Design the tube that holds 2 ml of light-sensitive dental paste in a screw syringe. Positions run from the collar's rear face toward the mouth.

- Collar: hub face at 4.6 mm. Seat Ø9 at 7.2, widening to Ø11.2 at 13.7, then straight to 15.3. Five snap fingers, 3.2 mm wide, have rearward tips at 7.2, radius 4.5 to 5.5, and need 0.5 mm of overtravel. Midway between them, ribs 1.25 mm thick at 7.2 reach in to the seat line and stop rotation.
- Piston: Ø6.9 sprung lip, front edge travelling from 16.7 to 72.2, where you stop it. Its Ø4.3 plug leads by 1 mm.
- Cap: rim at 73.2. Skirt bore Ø7.6, narrowing 1° a side; three beads on Ø7.05, 1.3 mm inside the rim.

The strand should be 3 to 6 mm thick. Thrust is 150 N at 4.1 MPa, briefly double. 4 to 30 °C; 500,000 a year. Mould cores draw straight.

The lip must seal over 55.5 mm, so the bore is Ø6.8 with no draft. A 1 mm cone stops the lip and leads to an outlet narrowing from 5.2 to 5 mm.

I mould it in black PP homopolymer, in two halves round one long core that leaves rearward. The tube thins from 1.65 to 1.4 mm; at 4.1 MPa its front sees 12.4 MPa of hoop stress, and at the brief double 25 MPa. That is acceptable for seconds in homopolymer, which yields at about 33 MPa, but not in a copolymer that yields near 25.

The seat is 0.1 mm oversize in diameter, for a fit without play. Five Ø10.6 lugs present square front faces to the fingers. The slots between them are 1.4 mm wide and flare outward, so they centre on the ribs. The tail ends 0.5 mm short of the hub, which gives the overtravel.

The nose is Ø7.4 and 7 mm long. Its groove is 0.15 mm deep, with an 11° ramp on which the cap's beads pull the rim to the shoulder. Two flats, 10.4 mm apart, keep gate stub and seam clear of the collar.

The part in FreeCAD (millimetres):

```python
"""Barrel. Origin: its rear face."""

import FreeCAD as App
import Part
from FreeCAD import Vector
from math import radians, tan

DRAFT = 1
FIT = 0.1  # a side, where the spindle's end turns in the piston
LEAD_IN = 0.4  # chamfers
COLLAR_L = 15.3
FLUTE_TURN = 15  # the collar's first rib, in degrees from -Y toward -X
NUT_L = 4.6
FRONT_T = 1.6
RIBS = 5
SEAT_D, WAIST_D, TAIL_TAPER = 11.2, 9, 3
SEAT_TIGHT = 0.1  # its interference, on the diameter
LUG_D, LUG_L, LUG_LAND = 10.6, 2.1, 0.9
KEY_W, KEY_FLARE_D, KEY_MOUTH = 1.4, 9.5, 4  # the ribs key into the slots between the lugs
OVERTRAVEL = 0.5  # lets the fingers drop in, whose tips swing rearward as they open
GATE_FLATS = 10.4  # keep the gate's stub and the seam clear of the collar
BARREL_D, BARREL_FRONT_D = 10.1, 9.6
BARREL_SHOWN = 57.9  # between collar and cap
BORE_D = 6.8  # no draft, so that the lip seals over the whole stroke
NOSE_D, NOSE_L = 7.4, 7
CATCH_DEPTH, CATCH_RAMP = 0.15, 11  # groove for the cap's beads
THROAT_D, OUTLET_D, CONE_L = 5.2, 5, 1
CAP_GRIP = 0.15
CAP_PRELOAD = 0.06  # left in the beads when the rim is on the shoulder
BEAD_AT = 1.3
BEAD_W = 1.6
BEAD_LAND = 0.4
BARREL_AT = NUT_L + OVERTRAVEL
WAIST_AT = BARREL_AT + LUG_L
SEAT_AT = COLLAR_L - FRONT_T
CAP_AT = COLLAR_L + BARREL_SHOWN
SHOULDER = CAP_AT - BARREL_AT
RIB_TURN = -90 - FLUTE_TURN


def slope(angle):
    return tan(radians(angle))


def seat(start=0, tight=0):
    """The seat's outline from its tail to its band, for a piece whose origin lies at start along the axis."""
    tail = max(start, NUT_L)
    corners = [(WAIST_D / 2 - (WAIST_AT - tail) * slope(TAIL_TAPER), tail), (WAIST_D / 2, WAIST_AT), (SEAT_D / 2, SEAT_AT)]
    return [(r + tight / 2, z - start) for r, z in corners]


def nose(along, out=0):
    """A point on the barrel's nose or so far outside it, from the shoulder."""
    return NOSE_D / 2 - along * slope(DRAFT) + out, along


def polygon_face(points):
    return Part.Face(Part.makePolygon(points + points[:1]))


def key_slots():
    """The slots between the barrel's lugs. They flare outward, and so centre on the collar's ribs as these rise into them."""
    side = [(BORE_D / 2, KEY_W / 2), (KEY_FLARE_D / 2, KEY_W / 2), (SEAT_D / 2, KEY_MOUTH / 2)]
    outline = [(x, -y) for x, y in side] + side[::-1]
    slot = polygon_face([Vector(x, y, 0) for x, y in outline]).extrude(Vector(0, 0, LUG_L))
    return [slot.rotated(Vector(0, 0, 0), Vector(0, 0, 1), RIB_TURN + i * 360 / RIBS) for i in range(RIBS)]


def turned(points):
    """A solid of revolution about Z from its (radius, z) outline."""
    return polygon_face([Vector(r, 0, z) for r, z in points]).revolve(Vector(0, 0, 0), Vector(0, 0, 1), 360)


bore, band, slots = BORE_D / 2, COLLAR_L - FIT - BARREL_AT, key_slots()
tail, waist, band_from = seat(BARREL_AT, SEAT_TIGHT)
ramp_top = BEAD_AT + BEAD_LAND / 2 + (CAP_GRIP - CAP_PRELOAD) / slope(CATCH_RAMP)
outside = [nose(0), nose(BEAD_AT - BEAD_W / 2), nose(BEAD_AT - BEAD_LAND, -CATCH_DEPTH), nose(ramp_top - CATCH_DEPTH / slope(CATCH_RAMP), -CATCH_DEPTH),
           nose(ramp_top), nose(NOSE_L - 3 * LEAD_IN), nose(NOSE_L, -LEAD_IN)]

lugs = turned([(bore + LEAD_IN, 0), tail, (LUG_D / 2, LUG_L - LUG_LAND), (LUG_D / 2, LUG_L), (bore + LEAD_IN, LUG_L)]).cut(slots)
barrel = turned([(bore + LEAD_IN, 0), tail, waist, band_from, (band_from[0], band), (BARREL_D / 2, band), (BARREL_FRONT_D / 2, SHOULDER),
                 *[(r, SHOULDER + z) for r, z in outside], (OUTLET_D / 2, SHOULDER + NOSE_L), (THROAT_D / 2, SHOULDER),
                 (bore, SHOULDER - CONE_L), (bore, 3 * LEAD_IN)])
flats = [Part.makeBox(SEAT_D, SEAT_D, COLLAR_L, Vector(x, -SEAT_D / 2, 0)) for x in (-GATE_FLATS / 2 - SEAT_D, GATE_FLATS / 2)]

result = barrel.fuse(lugs).cut(flats).removeSplitter()
Part.show(result)
```
